For the frame of a vanity desk's mirror box, design the upright on the left side. h is from the plinth's top, x outward from the box's centreline, depth from the frame's front.

- The bottom and top rails, 18 thick and 57 deep, end at x = 502.5. They lie at h = 0 to 18 and 743.5 to 761.5.
- The 15 mm board behind the mirror glass is flush with the frame's front, and its edge is also at x = 502.5.
- An edge mirror is bonded outside, from x = 514.5.
- The back cover lies at depth 57. Its 4 mm screws enter 12 mm at x = 505.5, h = 241 and 521.
- The box is held from behind up to h = 298. A 200 N push at a top corner, front to back, may fall almost wholly on this part.
- Mirror and cover hide it. 600 a year, machined one at a time.

The push bends this upright above the point where the box is held, so it stands on edge: 57 mm front to back and 18 thick. The moment is up to 200 N x 465 mm = 93 N·m. With the rebate taken off, the section modulus is about 7,600 mm³, which gives 12 MPa, against a bending strength of about 20 MPa for MDF.

Three rebates, all 6 deep, are routed in the inner face. One runs the full 761.5 mm along the front and takes the 15 mm board. The other two, 18 long, take the rail ends. They locate the parts during gluing and leave 12 mm of board outside.

The two cover screws go into the rear edge, in 2.8 mm pilots 14 deep, so that the edge does not split.

The board is raw, as nothing of it shows. The outer face stays plain and flat for the edge mirror.

The model, in CadQuery:

```python
"""Left stile. Lies with its inner face up, on z = 0.

x runs along the height, from the middle (h = 380.75); y runs to the rear, from depth 28.5.
"""

import cadquery as cq

BOARD = 18
THIN = 15
SHEET = 4
FACE_GLASS = 4
CLAD_GLASS = 3
BED, MAIN_BED = 0.5, 2  # silicone under a pane; the main mirror's beads are thick, so that its board can swell and shrink
CLAD = CLAD_GLASS + BED
GROOVE = 6
PILOT = 2.8
PILOT_L = 14
MIRROR_H = 765
MIRROR_D = 67
MIRROR_Y = 453
CARRIER_Y, COVER_Y = MIRROR_Y + FACE_GLASS + MAIN_BED, MIRROR_Y + MIRROR_D
FRAME_H = MIRROR_H - CLAD
RAIL_D = COVER_Y - SHEET - CARRIER_Y
STILE_SCREWS = (-140, 140)

stile = cq.Workplane("XY", origin=(0, 0, -BOARD)).box(FRAME_H, RAIL_D, BOARD, centered=(True, True, False))

# rebates for the carrier and the two rails
stile = (
    stile.copyWorkplane(cq.Workplane("XY"))
    .moveTo(0, (THIN - RAIL_D) / 2)
    .rect(FRAME_H, THIN)
    .cutBlind(-GROOVE)
    .rarray(FRAME_H - BOARD, 1, 2, 1)
    .rect(BOARD, RAIL_D)
    .cutBlind(-GROOVE)
)

stile = (
    stile.copyWorkplane(cq.Workplane("XZ", origin=(0, RAIL_D / 2, -BOARD / 2)))
    .pushPoints([(x, 0) for x in STILE_SCREWS])
    .circle(PILOT / 2)
    .cutBlind(PILOT_L)
)

result = stile
```
